An arm sticks out from a robot's steering plate and carries a wheel that feels along pallets. This piece joins arm to plate, and must let the arm be changed after an accident.

Radii are from the steering axis, along the arm.

- Steering plate: 20 mm thick, edge at radius 150. M8 threads from its underside at radius 114, 16 mm to each side, and at radius 136 in the middle.
- Arm: steel box tube 40 wide and 30 high, starting at radius 152, its underside level with the plate's.
- The wheel is 340 mm across, centred at radius 625. A person of 75 kg may step on it: 736 N downward.
- The drive wheel turns nearby; stay outside radius 90.
- Indoor use, 300 pieces a year.

Since plate and tube share one underside, a plain bar beneath both can join them. It is sawn from 60 × 15 mm S235 flat, drilled three times at 9 mm, welded to the tube and powder coated. No other shaping is needed.

The bar runs from radius 99 to 215. Outward, 63 mm lie under the tube for the welds. Inward, its heel presses up on the plate, 37 mm behind the outer screw. Even if that screw took all the pull, with a foot on the wheel's middle, it would carry 736 × 526 / 37 = 10.5 kN, well within an M8 of class 8.8.

Bending is worst at the outer screw's hole: 736 N × 489 mm over a net 51 × 15 mm section gives 188 MPa, against a yield of 235. At 12 mm it would be 294.

The margin ends at radius 746. A foot on the last 50 mm of the tyre could bend the bar, which I accept for a part held by three screws.

The part in FreeCAD (millimetres):

```python
"""Feeler flange."""

import FreeCAD as App
import Part
from FreeCAD import Vector

CLEAR = {3: 3.4, 4: 4.5, 5: 5.5, 6: 6.6, 8: 9, 10: 11, 12: 13.5}  # ISO 273 clearance holes
ARM_START = 152
ARM_SCREWS, FLANGE_L, FLANGE_W, FLANGE_T = ((114, -16), (114, 16), (136, 0)), 116, 60, 15  # it bears a person who steps on the wheel

plate = Part.makeBox(FLANGE_L, FLANGE_W, FLANGE_T, Vector(ARM_START + 5 - FLANGE_L / 2, -FLANGE_W / 2, 0))
for x, y in ARM_SCREWS:
    plate = plate.cut(Part.makeCylinder(CLEAR[8] / 2, FLANGE_T + 2, Vector(x, y, -1)))

result = plate
Part.show(result)
```
